The sheet-metal panel along the right side of an inspection robot is open at its rear end; one piece must close that end and also hold the panel there, on 60 robots a year. Distances run back from the camera mast's axis, out from the centre plane and up from the floor: the panel's inside has its bottom 410 mm up, its upright 313 mm out to a height of 459 mm, and a slope to 270 mm out at 504 mm, and its end follows one vertical plane, from 362 mm back at 315 mm out to 397 mm back at 271 mm out, but stops up to 4 mm short of it beside the two bends, which are cut square. The shell behind it leans from 268 mm out at 508 mm up to 273 mm at 411 mm, with 4.5 mm screw holes 353 mm back at heights of 432 and 462 mm, the panel has one from below, 353 mm back and 295 mm out, and a lamp lens on the shell begins 398 mm back at its foot, 420 mm up, and 400 mm back at its top, 497 mm up.

Closing the end and holding the panel are both done by a solid block that fills the space between shell and panel. It has three slanting or leaning faces and is wanted 60 times a year, so it is sintered in PA12 and painted, with no tool and no clamping problem.

The outline follows the panel's inside and the shell's lean, so the sheet rests on it all round. The rear face is a single vertical plane through the corners of the panel's cut end; beside the bends it shows up to 4 mm behind the sheet. It leaves the lens free by a millimetre or two.

Forward, the block ends 344 mm back, 9 mm beyond the screws' line. It has two 3.3 mm pilot holes from the shell's side and one from below. The shell screws go in first, from inside the shell, and the panel's screw then hides underneath. Being solid, the block needs no separate bosses.

The model, in CadQuery:

```python
"""Tail cap right."""

import math
import cadquery as cq

PANEL_T = 2
SHELL_DRAFT = 3
SHOULDER_Y, SHOULDER_Z = 268, 508
SIDE_SKIN = ((276, 408), (315, 408), (315, 460), (271, 505))
SIDE_REAR = (-393, -362, -362, -397)
RIB_X, RIB_T = (-353, -90, 172), 18
PILOT_D = 3.3

DRAFT = math.radians(SHELL_DRAFT)


def shell_y(z):
    """The distance of the shell's side from the middle at height z."""
    return SHOULDER_Y + (SHOULDER_Z - z) * math.tan(DRAFT)


# The inside of the bent side panel, as (y, z) on the left side
(_, bottom_z), (side_y, _), (_, bend_z), (top_y, top_z) = SIDE_SKIN
length = math.hypot(top_y - side_y, top_z - bend_z)
uy, uz = (top_y - side_y) / length, (top_z - bend_z) / length
top = (top_y - PANEL_T * uz, top_z + PANEL_T * uy)
knee = (side_y - PANEL_T, bend_z + PANEL_T * uy / (1 + uz))
heel = (side_y - PANEL_T, bottom_z + PANEL_T)

# A block that fills the side panel's section against the shell
section = [top, knee, heel, (shell_y(heel[1]), heel[1]), (shell_y(top[1]), top[1])]
start, inner = SIDE_REAR[0] - 20, RIB_X[0] + RIB_T / 2
cap = (
    cq.Workplane("YZ", origin=(start, 0, 0))
    .polyline([(-y, z) for y, z in section])
    .close()
    .extrude(inner - start)
    .edges("|X")
    .edges("<Y")
    .fillet(PANEL_T)
)

# The red facet that closes the rear end of the side panel
x, y = SIDE_REAR[2], -side_y
far_x = x + 2 * (SIDE_REAR[3] - x)
far_y = y + 2 * (side_y - top_y)
cap = cap.cut(
    cq.Workplane("XY", origin=(0, 0, bottom_z - 10))
    .polyline([(x, y), (far_x, far_y), (far_x, y)])
    .close()
    .extrude(top_z - bottom_z + 20)
)

# Pilot holes from the shell
shell_side = cq.Plane(
    origin=(RIB_X[0], -SHOULDER_Y, SHOULDER_Z),
    xDir=(1, 0, 0),
    normal=(0, -math.cos(DRAFT), math.sin(DRAFT)),
)
cap = cap.cut(
    cq.Workplane(shell_side)
    .pushPoints([(0, (z - SHOULDER_Z) * math.cos(DRAFT)) for z in (432, 462)])
    .circle(PILOT_D / 2)
    .extrude(13)
)

# Pilot hole from the panel's bottom flange
cap = cap.cut(
    cq.Workplane("XY", origin=(RIB_X[0], -295, bottom_z))
    .circle(PILOT_D / 2)
    .extrude(15)
)

result = cap
```
